This part hangs a blimp's camera unit, about 0.4 kg, from the turning face of its pan motor. The motor is 40 mm across with four M2.5 threads on a 19 mm circle, and wires come down its 8 mm hollow shaft; 25 mm below that face lies a 2 mm plate, which takes three 2.9 mm tapping screws at 17.2 mm radius from the pan axis, one of them straight aft when the camera looks ahead. The unit pans 150 degrees each way and must then meet a fixed 3 mm pin, which stands 24 mm to starboard of the axis and ends 4 mm below the motor's face, before the wires wind up. The motor's peak torque is 0.1 N m.

A cup does all of this. Its 5 mm floor is screwed to the motor, and its open end faces the plate, so a driver reaches the motor's screws before the plate closes it. At 42 mm across it covers the motor, and a 1.4 mm wall is enough for 4 N. A 10 mm hole in the floor passes the wires clear of the shaft's edge.

Three 6.4 mm bosses merge with the wall and take the plate's screws in 2.3 mm pilot holes, 10 mm deep.

A lug 6 mm wide and 6 mm high reaches out to 25.5 mm radius and meets the pin. It points to port, away from the pin, when the camera looks ahead. Half the lug and half the pin make 4.5 mm at 24 mm radius, or 11 degrees, so the pan stops at 169 degrees each way. Peak torque presses there with 0.1/0.024 = 4 N.

It is printed in PETG on its floor, where the lug also starts, so nothing needs support.

The part in OpenSCAD (millimetres):

```openscad
// Neck. The motor's face is at z = 0 and z points down, toward the plate; with the camera looking ahead, x points aft and y to port.

$fn = 96;

STEM_D = 42;
STEM_WALL = 1.4;
STEM_FLOOR = 5;
STEM_SCREW_R = 17.2;
STEM_CABLE = 10;
STEM_CHAMFER = 0.6;
NECK_L = 25;
PAN_PIN_R = 24;
PAN_PIN_D = 3;
PAN_LUG = 6;
PAN_MOTOR_PCD = 19;
CLEAR_25 = 3;
PILOT_29 = 2.3;
BOSS_D = 6.4;
LEAD_IN = 0.4;
eps = 0.01;

function ring_of(radius, count, start = 0) =
    [for (k = [0 : count - 1]) radius * [cos(start + 360 * k / count), sin(start + 360 * k / count)]];

function at_height(points, z) = [for (p = points) [p.x, p.y, z]];

STEM_SCREWS = ring_of(STEM_SCREW_R, 3);
MOTOR_SCREWS = ring_of(PAN_MOTOR_PCD / 2, 4, 45);

// Holes that run from each place along its -z.
module holes(places, d, depth, lead_in = 0) {
    for (p = places) translate(p) {
        translate([0, 0, -depth])
            cylinder(d = d, h = depth + eps);
        if (lead_in > 0)
            translate([0, 0, -lead_in])
                cylinder(r1 = d / 2, r2 = d / 2 + lead_in + eps, h = lead_in + eps);
    }
}

module block(x0, x1, y0, y1, z0, z1) {
    translate([x0, y0, z0])
        cube([x1 - x0, y1 - y0, z1 - z0]);
}

// A cup whose floor, at z = 0, is screwed to the pan motor.
module stem_cup(length) {
    r = STEM_D / 2;
    difference() {
        union() {
            rotate_extrude()
                polygon([
                    [0, 0],
                    [r - STEM_CHAMFER, 0],
                    [r, STEM_CHAMFER],
                    [r, length],
                    [r - STEM_WALL, length],
                    [r - STEM_WALL, STEM_FLOOR],
                    [0, STEM_FLOOR]
                ]);
            for (p = at_height(STEM_SCREWS, STEM_FLOOR - eps))
                translate(p)
                    cylinder(d = BOSS_D, h = length - STEM_FLOOR + eps);
        }
        holes(at_height(STEM_SCREWS, length), PILOT_29, 10, LEAD_IN);
        holes(at_height(MOTOR_SCREWS, STEM_FLOOR), CLEAR_25, STEM_FLOOR + eps);
        holes([[0, 0, STEM_FLOOR]], STEM_CABLE, STEM_FLOOR + eps);
    }
}

union() {
    stem_cup(NECK_L);
    block(-PAN_LUG / 2, PAN_LUG / 2, STEM_D / 2 - STEM_WALL + eps, PAN_PIN_R + PAN_PIN_D / 2, 0, PAN_LUG);  // lug that meets the fixed pin
}
```
